- Locks the sliding leg hub of a music stand: it passes the thrust of an M6 hand screw to the column.
- Datum: the column's axis, with the screw's axis pointing straight out from it.
- Column: painted steel tube, 30.14 mm diameter, 1 mm wall, in a hub bore of 30.4 mm.
- The pad lives in a slot of the hub, at least 10.1 mm wide and 16 mm high, centred on the screw. The slot ends at a wall 26.5 mm from the datum. It has a floor only beyond 21.5 mm and a roof only up to 20.8 mm.
- An M6 nut, 10 mm across flats and 5.2 mm thick, bears on that end wall. It must neither turn nor drop out when the screw is removed.
- The screw pushes with about 1,250 N at 1.5 N·m.
- Everything goes in from the hub's bore before the column does.
- 20,000 a year.

The pad has two jobs: to spread 1,250 N over a thin tube and to keep a loose nut in place. I mould it in glass-filled nylon, which is gentler on the paint than the screw's steel tip.

The front is hollowed to the painted tube's own radius, 15.07 mm, so the whole face bears: 15.6 x 9.8 mm carries about 8 MPa. Between that hollow and the screw's tip lie 3.5 mm of nylon. The tip's chamfer leaves a flat of about 4.8 mm, and under it the mean pressure is 69 MPa, so hard tightening will mark it.

Two arms reach back above and below the nut. Their inner faces follow a hexagon of 10.2 mm across flats, so the nut's corners key into them. The arms end 0.4 mm short of the end wall, so that the nut bears there and not the pad. The lower arm rests on the slot's floor, the front lies under its roof, and the column closes the way out. The mould parts at the pad's back, and its core forms the arms.

CAD program (FreeCAD, mm):

```python
"""Pressure pad. Two arms cradle the nut. Both go in from the hub's bore, between shelf and roof, and the column shuts them in."""

import math

import FreeCAD as App
import Part
from FreeCAD import Vector

DRAFT = 1
COAT = 0.07  # powder, on each face
NUT_AF = 10
POCKET_AF = NUT_AF + 0.2
LOCK_SLOT = 26.5
PAD_H = 15.6
PAD_W = 9.8
PAD_PLAY = 0.2
PAD_BACK = 18.5
LOWER_D = 30
CORNER_R = 1


def drafted_block(height):
    """Rounded block that stands on PAD_BACK and narrows upwards."""
    inset = height * math.tan(math.radians(DRAFT))
    top = PAD_BACK + height
    x, y = PAD_H / 2, PAD_W / 2
    cx, cy = x - CORNER_R, y - CORNER_R

    along = Part.Face(Part.makePolygon([
        Vector(-x, -cy, PAD_BACK),
        Vector(x, -cy, PAD_BACK),
        Vector(x - inset, -cy, top),
        Vector(-x + inset, -cy, top),
        Vector(-x, -cy, PAD_BACK),
    ])).extrude(Vector(0, 2 * cy, 0))
    across = Part.Face(Part.makePolygon([
        Vector(-cx, -y, PAD_BACK),
        Vector(-cx, y, PAD_BACK),
        Vector(-cx, y - inset, top),
        Vector(-cx, -y + inset, top),
        Vector(-cx, -y, PAD_BACK),
    ])).extrude(Vector(2 * cx, 0, 0))

    corners = []
    for px, py, angle in ((cx, cy, 0), (-cx, cy, 90), (-cx, -cy, 180), (cx, -cy, 270)):
        corner = Part.makeCone(CORNER_R, CORNER_R - inset, height, Vector(0, 0, 0), Vector(0, 0, 1), 90)
        corner.Placement = App.Placement(Vector(px, py, PAD_BACK), App.Rotation(Vector(0, 0, 1), angle))
        corners.append(corner)

    return along.multiFuse([across] + corners).removeSplitter()


def hexagon(across_flats, z):
    radius = across_flats * across_corners / 2
    points = [
        Vector(radius * math.cos(math.radians(60 * i)), radius * math.sin(math.radians(60 * i)), z)
        for i in range(6)
    ]
    return Part.makePolygon(points + [points[0]])


pad = drafted_block(PAD_BACK / 2).mirror(Vector(0, 0, PAD_BACK), Vector(0, 0, 1))
arms = drafted_block(LOCK_SLOT - PAD_BACK - 2 * PAD_PLAY)

pocket_depth = LOCK_SLOT - PAD_BACK
mouth_af = POCKET_AF + 2 * pocket_depth * math.tan(math.radians(DRAFT / 2))
across_corners = 1 / math.cos(math.radians(30))  # of a hexagon, per unit across flats
pocket = Part.makeLoft([hexagon(POCKET_AF, PAD_BACK), hexagon(mouth_af, LOCK_SLOT)], True, True)

# the coated tube's own radius, so that the whole face bears
tube = Part.makeCylinder(LOWER_D / 2 + COAT, 2 * PAD_H, Vector(0, 0, -PAD_H))
tube.rotate(Vector(0, 0, 0), Vector(0, 1, 0), 90)
tube.translate(Vector(0, 0, -COAT))

result = pad.fuse(arms).cut(pocket).cut(tube).removeSplitter()
Part.show(result)
```
